The top of a toy forklift's mast needs a piece that closes it and stops the carriage at full lift. Datum: the centre of the mast's top face, with "ahead" toward the forks.

- The mast is 15 mm square. A stud stands in its centre, 3 mm high, with a head 4.08 mm across centred 2.1 mm up, on a 2.8 mm neck.
- Two carriage lips come up in front of the mast. They reach from 5.1 to 8.15 mm on each side of the middle and end 7.7 mm ahead of the centre. They must stop level with the mast's top.
- Two steel pins stand up in front; nothing may reach further than 9.05 mm ahead where they are.
- Stop force: 16 N upward in all.
- Pupils fit it by hand from the side.
- 10,000 a year.

The stop has to overhang the mast, but the pins allow only 9.05 mm. I bring the front to 9.0 mm, which puts 1.3 mm of ledge over the lips. All other edges have a 0.3 mm chamfer; the lower front edge stays square, because a chamfer there would take nearly a quarter of that ledge. The lips meet about 5 mm² in all, so 16 N gives 3.2 MPa.

The push comes 15.8 mm ahead of the mast's rear edge and the stud holds at 7.5 mm, so the stud pulls with 16 x 15.8/7.5 = 34 N. A crosswise groove 3.2 mm deep takes it, and lets the cap slide on from the side.

A second groove, 4.1 mm deep, crosses the front. The cap is 7.5 mm high, which leaves 1.75 mm under that groove. An elliptical hole and a slot run through the thick parts, parallel to the grooves, so a PA6 moulding needs no slides.

CAD program (build123d, mm):

```python
"""Mast cap."""

from functools import cache
from math import radians, tan
from build123d import *

HALF = 7.5
BORE, MOUTH, SINK = 4, 3, 2.1  # a groove: its round bore, its mouth, and the bore's centre under the face
DEEP, SHALLOW = 4.1, 3.2  # a full groove, and a flat-bottomed one that takes studs only
EDGE = 0.3
DRAFT = 0.6
SEAT = 2.8
NARROW = 7.5
CAP_FRONT, CAP_BACK = -9, 11
X, Y, Z = Vector(1, 0, 0), Vector(0, 1, 0), Vector(0, 0, 1)
SLOPE_OF_DRAFT = tan(radians(DRAFT))


def on(point, normal, along):
    """A place on a face, for a groove or stud: y along the normal, z along the groove."""
    return Plane(origin=point, x_dir=Vector(normal).cross(along), z_dir=along).location


class Span(BaseSketchObject):
    """A rectangle by its edges."""

    def __init__(self, x0, x1, y0, y1, mode=Mode.ADD):
        super().__init__(Face.make_rect(abs(x1 - x0), abs(y1 - y0)).moved(Pos((x0 + x1) / 2, (y0 + y1) / 2)), mode=mode)


class Outline(BaseSketchObject):
    """A polygon by its corners, in either order."""

    def __init__(self, *corners, mode=Mode.ADD):
        turn = sum(a[0] * b[1] - a[1] * b[0] for a, b in zip(corners, corners[1:] + corners[:1]))
        super().__init__(Face(Wire.make_polygon(corners if turn > 0 else corners[::-1])), mode=mode)


class Cuboid(BasePartObject):
    """A box by its faces."""

    def __init__(self, x0, x1, y0, y1, z0, z1, mode=Mode.ADD):
        super().__init__(Solid.make_box(abs(x1 - x0), abs(y1 - y0), abs(z1 - z0), Plane((min(x0, x1), min(y0, y1), min(z0, z1)))), mode=mode)


@cache
def keyhole(start, end, radius, neck, depth, slope):
    """The section of grooves and tongues, toward -y from the face y = 0, from z = start to end."""
    levels = sorted({start, end, *(z for z in (-SEAT, SEAT) if start < z < end and slope)})
    ease = {z: max(abs(z) - SEAT, 0) * slope for z in levels}
    with BuildPart() as shape:
        with BuildSketch(Plane.XZ.offset(SINK)):
            Outline((0, start), *[(radius + ease[z], z) for z in levels], (0, end))
        revolve(axis=Axis((0, -SINK, 0), Z))
        with BuildSketch(Plane.XZ):
            Outline(*[(neck / 2 + ease[z], z) for z in levels], *[(-neck / 2 - ease[z], z) for z in levels[::-1]])
        extrude(amount=SINK)
        if depth < DEEP:
            with BuildSketch(Plane.YZ):
                Outline((1, start), *[(-depth - ease[z], z) for z in levels], (1, end))
            extrude(amount=BORE, both=True, mode=Mode.INTERSECT)
    return shape.part


class Groove(BasePartObject):
    """An undercut groove that takes studs, tongues and 4 mm axles."""

    def __init__(self, start=-HALF, end=HALF, depth=DEEP, drafted=False):
        super().__init__(keyhole(start, end, BORE / 2, MOUTH, depth, SLOPE_OF_DRAFT * drafted), mode=Mode.SUBTRACT)


def corners(x, y):
    return [(a * x, b * y) for a in (-1, 1) for b in (-1, 1)]


with BuildPart() as cap:
    Cuboid(-HALF, HALF, CAP_FRONT, CAP_BACK, 0, NARROW)
    stop_edge = cap.edges().filter_by(Axis.X).group_by(Axis.Y)[0].sort_by(Axis.Z)[0]  # stays square: the carriage's lips land behind it
    chamfer([edge for edge in cap.edges() if edge != stop_edge], EDGE)
    with Locations(on((0, CAP_FRONT, NARROW / 2), -Y, X)):
        Groove()
    with Locations(on((0, 0, 0), -Z, X)):
        Groove(depth=SHALLOW)
    with BuildSketch(Plane.YZ):
        with Locations((5.8, NARROW / 2)):
            Ellipse(1.6, 2.1)
        Span(-1.6, 1.6, 4.8, 6.5)
    extrude(amount=HALF, both=True, mode=Mode.SUBTRACT)

result = cap.part
```
